On a robot's carriage, a motor with its reducer lies on its side and drives a rack on a sliding arm; this part holds it on the carriage plate, whose top lies 109.5 mm below the drive's axis. The reducer has a 110 mm pilot and four M8 screws on a 130 mm circle, the first at 22.5 degrees, and its flange must sit 59 mm from the rack's seat, while the plate offers three M10 screws from below at 60 mm pitch and two 5 mm dowels 30 mm either side of the axis, all in one line 49.5 mm from that seat. Two M12 × 1 switches look at the arm from 62 mm either side and 67 mm above the axis, a sheet cover 156 mm wide inside is held at its sides by M4 screws 45 mm above and below the axis, also 49.5 mm from the rack's seat, the rack pushes with up to 4.3 kN along its length and 1.5 kN along the drive's axis, both 32 mm above that axis, and 120 are needed a year.

The rack's push acts 109.5 + 32 = 141 mm above the foot, so it tips the bracket with 4,300 × 0.141 = 610 N m. Shared among three M10 screws at 60 mm pitch, that pulls about 3.3 kN on the outermost one. The 1.5 kN along the axis tips it across its thickness and adds 1,500 × 0.141/0.0095/3 = 7.4 kN a screw. Together that is about 11 kN, well under the 25 kN or so to which an M10 is tightened.

I mill it from 6061 plate. Holes are needed in both faces and three edges, aluminium cuts fast, and the carriage has to carry the weight. It is 156 mm wide to fill the cover, 188.5 mm high and 19 mm thick, which puts the foot's screw line in the middle of its thickness.

The 110 mm bore leaves 23 mm of metal at each side. The M10 threads are 24 mm deep, because aluminium needs more length than steel, and they still end well short of the bore. The M8 and switch threads run right through. The foot, switch and cover holes are symmetrical about its middle, and the reducer turns with it, so the bracket fits either hand of carriage.

CAD program (OpenSCAD, mm):

```openscad
// Y drive bracket. Origin: on the drive's axis, in the face toward the arm.
//
// Y points up on the carriage, and Z along the drive's axis toward the reducer.

$fn = 96;
eps = 0.01;

PITCH = [[4, 0.7], [10, 1.5]];
TAP_DRILL = [[4, 3.3], [10, 8.5]];
DOWEL = 5;
GRIND = 0.5;  // what grinding or milling takes off a face
PLATE = 20 - 2 * GRIND;  // the plates that carry a drive
BEAM_H = 200;
BEAM_LOW = 1740;
BEAM_TOP = BEAM_LOW + BEAM_H;
PILOT = 110;
REDUCER_BOLTS = [for (k = [0:3]) 65 * [cos(22.5 + 90 * k), sin(22.5 + 90 * k)]];
GUIDE_HEIGHT = 45;  // profile rail size 30
X_SEAT_T = 15 - GRIND;
CARRIAGE_LOW = BEAM_TOP + X_SEAT_T + GUIDE_HEIGHT;
CARRIAGE_TOP = CARRIAGE_LOW + PLATE;
Y_DRIVE_Z = 2128;
BRACKET_W = 156;
BRACKET_TOP = 79;
BRACKET_SCREWS = [-60, 0, 60];
BRACKET_DOWELS = [-30, 30];
Y_SENSORS = [[-62, 67], [62, 67]];
MOTOR_COVER_SCREWS = [-45, 45];

foot = CARRIAGE_TOP - Y_DRIVE_Z;

module through_holes(points, d) {
    for (p = points)
        translate([p[0], p[1], -eps])
            cylinder(d = d, h = PLATE + 2 * eps);
}

// A hole along +Z that ends in the point of a 118 degree drill.
module blind_hole(d, depth) {
    rotate_extrude()
        polygon([
            [0, -eps],
            [d / 2, -eps],
            [d / 2, depth],
            [0, depth + d / 2 / tan(59)]
        ]);
}

module blind_thread(size, depth) {
    blind_hole(lookup(size, TAP_DRILL), depth + 3 * lookup(size, PITCH));
    translate([0, 0, -eps])
        cylinder(d = size, h = depth + eps);
}

// Places in the middle of the foot's face, with +Z into the plate.
module on_foot(xs) {
    for (x = xs)
        translate([x, foot, PLATE / 2])
            rotate([-90, 0, 0])
                children();
}

// Places in the middle of both side faces, with +Z into the plate.
module on_sides(ys) {
    for (side = [-1, 1], y = ys)
        translate([side * BRACKET_W / 2, y, PLATE / 2])
            rotate([0, -90 * side, 0])
                children();
}

module bracket() {
    difference() {
        translate([-BRACKET_W / 2, foot, 0])
            cube([BRACKET_W, BRACKET_TOP - foot, PLATE]);
        through_holes([[0, 0]], PILOT, $fn = 192);
        through_holes(REDUCER_BOLTS, 8);
        through_holes(Y_SENSORS, 12);  // M12 x 1
        on_foot(BRACKET_SCREWS) blind_thread(10, 24);
        on_foot(BRACKET_DOWELS) blind_hole(DOWEL, 14);
        on_sides(MOTOR_COVER_SCREWS) blind_thread(4, 10);
    }
}

bracket();
```
